A camera rail slides fore and aft on a flat base and is locked by two keepers, one along each side; 1,000 keepers are needed a year. Taking the rail's centre line as datum, its foot reaches 19.5 mm out and is 1.5 mm thick, and its body above reaches 16.5 mm out. The base has three tapped M3 holes for each keeper: two at 24 mm out, 33 mm apart along the rail, and one midway between them at 33.5 mm. The base itself ends 37 mm out and is 42 mm long. The camera passes over everything 6 mm above the base. With the camera looking straight down, its 12 N pull along the rail, which must not creep; with the screws loosened it must slide without rattling sideways.

One part has to guide the rail when loose and grip it when tight. I mill it from aluminium bar, 3 mm thick, so that a low M3 button head on top still passes 1.35 mm under the camera.

A step in the underside leaves a lip 1.5 mm thick that reaches 2.5 mm over the rail's foot. The step's wall stands 0.1 mm from the foot and guides it.

The grip comes from a second, shallow relief of 0.3 mm that runs out to 27.5 mm. The keeper then stands only on its heel, round the outer screw, and on the rail's foot. The two screws between them pull the lip down. At a friction of 0.2 on both faces of the foot, two keepers need only 12 / (0.2 x 4) = 15 N each.

In plan it is a triangle round its three screws, with a window in the middle to save weight.

The model, in CadQuery:

```python
"""Rail keeper."""

import cadquery as cq

THICK = 3
M3_CLEAR = 3.2
MOUNT_X = 33.5
KEEPER_SCREWS = ((24, -16.5), (24, 16.5), (MOUNT_X, 0))
KEEPER_EDGE, KEEPER_R, KEEPER_WINDOW = 17, 3.5, ((21.5, -12.5), (29.5, 0), (21.5, 12.5))
RAIL_L = 104
RAIL_FOOT = 39
RAIL_FLANGE = 1.5
KEEPER_HEEL, KEEPER_GAP, RAIL_PLAY = 27.5, 0.3, 0.2


def window(points, r=1.5):
    return cq.Sketch().polygon([*points, points[0]]).vertices().fillet(r)


(x, y), tip = KEEPER_SCREWS[1:]
outline = [(KEEPER_EDGE + KEEPER_R, y), (KEEPER_EDGE + KEEPER_R, -y), (x, -y), tip, (x, y)]
opening = cq.Workplane("XY").placeSketch(window(KEEPER_WINDOW)).extrude(THICK)
keeper = (
    cq.Workplane("XY")
    .polyline(outline)
    .close()
    .offset2D(KEEPER_R, "arc")
    .extrude(THICK)
    .cut(opening)
    .faces(">Z")
    .workplane(origin=(0, 0, 0))
    .pushPoints(KEEPER_SCREWS)
    .hole(M3_CLEAR)
    .cut(cq.Workplane("XY").box(RAIL_FOOT + RAIL_PLAY, RAIL_L, 2 * RAIL_FLANGE))
    .cut(cq.Workplane("XY").box(2 * KEEPER_HEEL, RAIL_L, 2 * KEEPER_GAP))  # it stands on its heel, and its lip pinches the rail's foot
)

result = keeper
```
